A bench machine for 150 mm wafers needs a plate on its six posts, to carry deck and cassette nests. x runs from the machine's middle, y from the cabinet's front.
- Posts, 30 square: x ±375 at y 100 and 525; x ±230 at y 450.
- Nests: x −255 and 0, y 210, in line with the beam below (back y 435, right end x 370). Each stands on eight 8 mm sleeves: (±58.5, 48.5), (±58.5, −69.5), (±27, −80), (±39, 80.3) from its middle.
- Lifts pass: 74 × 134 at each nest, set ±1 along y; 34 × 93 at x 255, y 210.
- Slot: 736 × 47, y 373.5; its edge shows.
- M8 sensors, nuts under the deck: (46, 36), (−46, −60) from each nest; x 281.8, y 155.
- A hood 810 wide inside comes down over it; its controls need x ±325 free before y 99.
- Assembly hoist: 1,130 N on two eye bolts.
- M4 screws from above: deck, x ±114 and ±359 at y 113 and 307. From below: gutter, x ±105 and ±315 at y 409; sensor box, (−117.5, 174) and (−137.5, 238); cable ties, (−290, 108), (−190, 108), (−240, 122), (10, 120) and (210, 120).
- Protective earth: a ring terminal under an M5 screw, from below, x 175, y 505.
- At most 12 kg. 40 a year.

Nests, lift windows and sensors must agree with each other, so one routed plate holds all their places. It is aluminium 6061-T6, 12 thick: 296,000 mm² × 12 × 2.7 g/cm³ is 9.6 kg, where steel would be 28.

Three holes take pressed 6 mm dowels. Two dowels lie against the beam's back, 600 apart, and one against its right end, so the nests need no alignment of their own. Each sleeve stands in a seat 2 deep, over an M4 thread.

The comb windows are 76 × 138, which leaves 1 a side even at the end of the setting. The third is 38 × 98. Pockets 4 deep sink the sensors' nuts below the deck.

At 804 wide the plate leaves the hood 3 a side, and a 3 mm chamfer guides it down. The front edge is set back 15 between the posts for the controls. Two M10 threads take the eye bolts, 565 N each. A white coat covers the edge that the slot shows. The earth terminal's seat on the underside is spot-faced bare after coating, as paint would insulate it.

The model, in CadQuery:

```python
"""Top plate. The origin is the middle of its underside, 312.5 behind the cabinet's front; z points up."""

import math
import cadquery as cq

SIDES = (-1, 1)


def row(count, pitch, middle=0):
    return [middle + (k - (count - 1) / 2) * pitch for k in range(count)]


CLEARANCE = {8: 9}
COUNTERBORE = {8: 17}
DOWEL_D = 6
DOWEL_SEAT = 5.98

WAFER_D, WAFER_T, WAFERS, PITCH = 150, 0.675, 25, 4.76  # SEMI 150 mm wafer and cassette; a batch comes dry, and from the aligner with its flats up
WAFER_R = WAFER_D / 2
CARRIER_L, FIRST_SLOT = 143, 14.53  # SEMI cassette and the boat over their end faces; from the H-bar's face to the first wafer
SLOT_YS = row(WAFERS, PITCH)
STATION_PITCH, STATION_Y = 255, 210
STATION_XS = row(3, STATION_PITCH)
PLATE = 12  # structural aluminium plate
SENSOR_D = 8
WIDTH, DEPTH, WALL = 830, 550, 10
INNER_W = WIDTH - 2 * WALL
HOOD_PLAY = 3  # a side, as the hood comes down over the frame's chamfered plates; then it is pushed forward onto the rear posts
FRAME_W = INNER_W - 2 * HOOD_PLAY
TRACK_L, TRACK_W, TRACK_Y = 736, 47, 373.5  # the column's slot
DECK_W = 210
DECK_BOLTS = [(s * x, y) for s in SIDES for x in (114, 359) for y in row(2, 194, STATION_Y)]
TOP_PLATE_D, CONTROLS_WAY = 455, (660, 15)  # its front edge is set back between the posts, where the controls and their cables come down with the hood
TOP_PLATE_Y = DEPTH - WALL - TOP_PLATE_D / 2
POST, POST_X = 30, 375
BEAM_Y = 423
BEAM_L = 740
BEAM_T = 15
BEAM_BACK = BEAM_Y + PLATE
FRONT_POSTS = [(s * POST_X, 100) for s in SIDES]
BEAM_POSTS = [(s * 230, BEAM_BACK + POST / 2) for s in SIDES]
REAR_POSTS = [(s * POST_X, DEPTH - WALL - POST / 2) for s in SIDES]
POST_HEAD_BOLTS = FRONT_POSTS + BEAM_POSTS + REAR_POSTS
POST_HEAD_SINK = 5
TOP_DOWELS = [*((x, BEAM_BACK + DOWEL_D / 2) for x in row(2, 600)), ((BEAM_L + DOWEL_D) / 2, BEAM_BACK - BEAM_T / 2)]
GUTTER_Y = TRACK_Y - TRACK_W / 2 + 18
GUTTER_BOLTS = [(x, GUTTER_Y + 41) for x in row(4, 210)]
HOIST_THREAD, HOIST_ROOM = 10, 25  # until the deck is on, it is lifted by two DIN 580 eye bolts, which turn inside the deck's opening
HOIST_POINTS = [(x, STATION_Y + DECK_W / 2 - HOIST_ROOM) for x in row(2, 670)]
NEST_POCKET_W = 100
NEST_PLAY = 0.3
H_BAR_Y = SLOT_YS[-1] + FIRST_SLOT
NEST_RAIL_Y = -10.5
NEST_SCREW_IN = 8.5
NEST_GRIP = 8
SLEEVE_D, SLEEVE_L = 8, 20  # steel sleeves stand in the top plate, locate the blocks and take the screws' force
SLEEVE_HOLE, SLEEVE_SINK = SLEEVE_D + 0.1, SLEEVE_L - WALL - NEST_GRIP
NEST_RAIL_HOLES, NEST_FRONT_HOLES, NEST_REAR_HOLES = 118, 54, 78
COMB_W = 74
COMB_L = 134
COMB_GAP = 1
COMB_R = 3
SETTING = 2  # the nests are the datum; combs, then bars, then the boat table slide so far along the pitch, and are set to the first slot with a blade gauge
BLADE_XS, BLADE_T, BLADE_W = row(2, 26), 8, 90
ROD_D, ROD_SLOT, ROD_ANGLE = 10, 2, 20
BOAT_FLOOR, BOAT_FLANK = 0.35, 22.5  # the slots end in vees: at two heights, these centre a wafer and hold it upright, whatever its thickness
ROD_CIRCLE = WAFER_R + ROD_D / 2 - ROD_SLOT + (WAFER_T - BOAT_FLOOR) / 2 / math.tan(math.radians(BOAT_FLANK))
SIGHT_AT = (ROD_CIRCLE * math.sin(math.radians(ROD_ANGLE)), -55)  # under a lower rod of the boat, 23 away; without a boat nothing lies over the sensor
SEAT_SENSOR_X = 46  # the corners of their nuts stay outside the comb's window
SEAT_SENSORS = [(SEAT_SENSOR_X, 36), (-SEAT_SENSOR_X, -60)]  # under opposite corners of a cassette; each answers only while its foot lies within 1 of the deck
CARRIER_SENSORS = [*((station + x, STATION_Y + y) for station in STATION_XS[:2] for x, y in SEAT_SENSORS),
                   (STATION_XS[2] + SIGHT_AT[0], STATION_Y + SIGHT_AT[1])]
SENSOR_HOLE = SENSOR_D + 0.5
SENSOR_POCKET_D = 18
SENSOR_POCKET = 4
TONGUE_W = BLADE_XS[1] - BLADE_XS[0] - BLADE_T
TOP_EARTH_BOLT = (175, 505)

BOX_FIRST = 22
BOX_PITCH = 16
BOX_PORTS = 6
DECK_BOX = (-STATION_PITCH / 2, 144)
DECK_BOX_BOLTS = [(DECK_BOX[0] + 10, DECK_BOX[1] + BOX_FIRST + BOX_PITCH / 2),
                  (DECK_BOX[0] - 10, DECK_BOX[1] + BOX_FIRST + (BOX_PORTS - 1.5) * BOX_PITCH)]
TOP_TIES = [(-190, 108), (-290, 108), (-240, 122), (210, 120), (10, 120)]

# the screws of a nest's rails, front block and rear block, from the middle of its station
NEST_SCREWS = [*((s * (NEST_POCKET_W / 2 + NEST_SCREW_IN), y) for s in SIDES for y in row(2, NEST_RAIL_HOLES, NEST_RAIL_Y)),
               *((x, H_BAR_Y - CARRIER_L - NEST_PLAY / 2 - NEST_SCREW_IN) for x in row(2, NEST_FRONT_HOLES)),
               *((x, H_BAR_Y + NEST_PLAY / 2 + NEST_SCREW_IN) for x in row(2, NEST_REAR_HOLES))]
SLEEVES = [(station + x, STATION_Y + y) for station in STATION_XS[:2] for x, y in NEST_SCREWS]


def both_halves(points):
    """The outline whose right half, from the bottom up, is given."""
    return [*points, *((-x, y) for x, y in reversed(points))]


def window(points, length, width, r):
    """Cutters for rounded openings through the plate."""
    return (cq.Workplane("XY", origin=(0, -TOP_PLATE_Y, 0))
            .pushPoints(points).rect(length, width).extrude(PLATE)
            .edges("|Z").fillet(r))


half, front, (way, back) = FRAME_W / 2, -TOP_PLATE_D / 2, CONTROLS_WAY
plate = (
    cq.Workplane("XY")
    .polyline(both_halves([(way / 2, front + back), (way / 2 + back, front), (half, front), (half, -front)])).close()
    .extrude(PLATE)
    .edges("|Z").fillet(8)
    .faces(">Z").edges().chamfer(HOOD_PLAY)
)

# the column's slot, and what rises through deck and top plate: two combs, and the boat table's blades
plate = (
    plate
    .cut(window([(0, TRACK_Y)], TRACK_L, TRACK_W, 3))
    .cut(window([(x, STATION_Y) for x in STATION_XS[:2]], COMB_W + 2 * COMB_GAP, COMB_L + 2 * COMB_GAP + SETTING, COMB_R))
    .cut(window([(STATION_XS[2], STATION_Y)], TONGUE_W + 2 * BLADE_T + 4, BLADE_W + 8, 3))
)

# all holes are drilled from the top face
plate = (
    plate
    .copyWorkplane(cq.Workplane("XY", origin=(0, -TOP_PLATE_Y, PLATE)))
    .pushPoints(TOP_DOWELS).hole(DOWEL_SEAT)
    .pushPoints(CARRIER_SENSORS).cboreHole(SENSOR_HOLE, SENSOR_POCKET_D, SENSOR_POCKET)
    .pushPoints(HOIST_POINTS).hole(HOIST_THREAD)
    .pushPoints(POST_HEAD_BOLTS).cboreHole(CLEARANCE[8], COUNTERBORE[8], POST_HEAD_SINK)
    .pushPoints(DECK_BOLTS + GUTTER_BOLTS + DECK_BOX_BOLTS + TOP_TIES).hole(4)
    .pushPoints([TOP_EARTH_BOLT]).hole(5)
    .pushPoints(SLEEVES).cboreHole(4, SLEEVE_HOLE, SLEEVE_SINK)
)

result = plate
```
